A transport robot carries up to 100 kg on its flat top, 200 robots a year, often with wet bins. Positions are from the axle's centre, right and forward positive. Frame tubes 20 mm wide run lengthwise at ±162.5 mm, with M5 nuts at -184, 182 and 330 mm; the edge of a 300 mm bin may stand outside them. Slotted rails 20 mm wide come up into the top at ±61 mm, from -175 to 197 mm. A sensor plate 150 mm wide lies flush from 225 to 333 mm, with a round tongue of 28.5 mm radius about (0, 228). A 20 x 98 mm outlet opens at (212, 100), and an indicator stands at (168, 55), held from below by M3 screws 22 mm to its right and left, with its lead in a 12 mm grommet at (183, 35). The corner panels have M4 holes at (±108, -246), (±211, -198), (±220, 190) and (±192, 267), the outlet's cup at (212, 38) and (212, 162). Body panels end at ±250 mm and meet the top along lines from (±87, -270) to (±250, -194) and from (±250, 145) to (±175, 350).

The overhang outside the frame tubes is the test. With 1,000 N on the outer edge, 77.5 mm from the tube's side and spread over 300 mm, a 5 mm plate sees 62 MPa. 5052-H32 yields at about 190. Steel of 3 mm would be less stiff and weigh 24 instead of 13 kg/m².

The outline follows the body panels. Rails and sensor plate get gaps of 1.5 mm all round, enough for the scatter of a welded frame.

Nothing may catch a bin, so the six M5 screws are countersunk. But such heads centre themselves, and the 5.5 mm holes leave 0.25 mm of play, while welding can shift the tubes, 325 mm apart, by 1 mm. With nut holes made before welding, heads could stand proud or screws miss their nuts. So the frame's designer is asked to drill the six 7 mm holes for the nuts after welding and before coating, through a template with this plate's pattern, centred on the seats of the slotted rails. The nuts then lie under this plate's holes, and a tube that is 1 mm out still has room for them. The corner panels and the outlet's cup hang from studs pressed into ten 4 mm holes, with their nuts underneath.

Laser cutting gives the outline and openings. A router breaks the edges by 0.3 mm from above and below, since hands meet them and powder coat thins on a sharp edge. Stud holes and countersinks are then drilled, the studs are pressed in and their threads masked, and the plate is coated.

CAD program (build123d, mm):

```python
"""Deck. x and y are from the axle's centre, z from the plate's underside."""

from math import atan2, degrees, radians, tan
from build123d import *

SIDES = (1, -1)  # right, left; the service end is at -y and the drive axle at y = 0
CLEAR = {2.5: 2.9, 3: 3.4, 4: 4.5, 5: 5.5, 6: 6.6, 8: 9}
SUNK_HEAD = {3: 6.72, 5: 11.2}  # ISO 10642


def both(*points):
    """All the points on the right, then their twins on the left."""
    return [(side * p[0], *p[1:]) for side in SIDES for p in points]


def around(centre, points):
    """Points given about a centre, in the frame of that centre."""
    return [(centre[0] + x, centre[1] + y) for x, y in points]


HALF_WIDTH = 250
FRONT_Y = 350
DECK_Z = 330
DECK_T = 5
TOP_Z = DECK_Z - DECK_T
RECESS_X, RECESS_Y = 87, -270
REAR_CUT = 25
FRONT_CUT, SHOULDER_Y = 20, 145
RECESS = (RECESS_X, RECESS_Y)
HIP = (HALF_WIDTH, RECESS_Y + (HALF_WIDTH - RECESS_X) * tan(radians(REAR_CUT)))
SHOULDER = (HALF_WIDTH, SHOULDER_Y)
BROW = (HALF_WIDTH - (FRONT_Y - SHOULDER_Y) * tan(radians(FRONT_CUT)), FRONT_Y)
FACET_STUD_IN = 13
REAR_FLANGE, FRONT_FLANGE = (14, 158), (38, 150)  # along the deck's edge
RAIL = 20
RAIL_X = 61
RAIL_Y = (-175, 197)
RAIL_LENGTH, RAIL_MID = RAIL_Y[1] - RAIL_Y[0], sum(RAIL_Y) / 2
DECK_GAP = 1.5
HATCH_X = 75
HATCH_Y = (225, 333)
LIDAR_Y = 228
LIDAR_D = 60
INDICATOR_AT = (168, 55)
INDICATOR_FEET, INDICATOR_LEAD, LEAD_HOLE = both((22, 0)), (15, -20), 12
PORT_AT, PORT = (212, 100), (20, 98)
PORT_EARS = 124
POST_X = 162.5
DECK_SCREWS = both((POST_X, -184), (POST_X, 182), (POST_X, 330))  # the welded frame's nut holes are drilled through a template with this pattern


def symmetric(*half):
    """An outline from its right half."""
    return [*half, *[(-x, y) for x, y in reversed(half)]]


def facet_place(start, end, side=1):
    """A facet's own frame: x along the deck's edge, y inward, z = 0 under the deck."""
    return Location((side * start[0], start[1], TOP_Z), (0, 0, side * degrees(atan2(end[1] - start[1], end[0] - start[0]))))


def facet_studs(flange):
    return [(flange[0] + 15, FACET_STUD_IN), (flange[1] - 15, FACET_STUD_IN)]


FACET_STUDS = both(*[tuple((facet_place(*edge) * Pos(*p)).position)[:2] for edge, flange in (((RECESS, HIP), REAR_FLANGE), ((SHOULDER, BROW), FRONT_FLANGE)) for p in facet_studs(flange)])
PORT_STUDS = [(PORT_AT[0], PORT_AT[1] + side * PORT_EARS / 2) for side in SIDES]


def hatch_outline(gap):
    """About the lidar's axis: a rectangle with a round tongue under the lidar."""
    with BuildSketch() as outline:
        with Locations((0, sum(HATCH_Y) / 2 - LIDAR_Y)):
            RectangleRounded(2 * (HATCH_X + gap), HATCH_Y[1] - HATCH_Y[0] + 2 * gap, 3 + gap)
        Circle(LIDAR_D / 2 - DECK_GAP + gap)
    return outline.sketch


with BuildPart() as deck:
    with BuildSketch() as blank:
        Polygon(*symmetric(RECESS, HIP, SHOULDER, BROW), align=None)
        fillet(blank.vertices(), 3)
        with Locations(*both((RAIL_X, RAIL_MID))):
            RectangleRounded(RAIL + 2 * DECK_GAP, RAIL_LENGTH + 2 * DECK_GAP, DECK_GAP, mode=Mode.SUBTRACT)
        with Locations((0, LIDAR_Y)):
            add(hatch_outline(DECK_GAP), mode=Mode.SUBTRACT)
        with Locations(PORT_AT):
            RectangleRounded(*PORT, 2, mode=Mode.SUBTRACT)
    extrude(amount=DECK_T)
    with Locations(*[(x, y, DECK_T) for x, y in DECK_SCREWS]):
        CounterSinkHole(CLEAR[5] / 2, SUNK_HEAD[5] / 2, counter_sink_angle=90)
    with Locations(*FACET_STUDS, *PORT_STUDS):
        Hole(4 / 2)
    with Locations(*around(INDICATOR_AT, INDICATOR_FEET)):
        Hole(CLEAR[3] / 2)
    with Locations(*around(INDICATOR_AT, [INDICATOR_LEAD])):
        Hole(LEAD_HOLE / 2)

result = deck.part
```
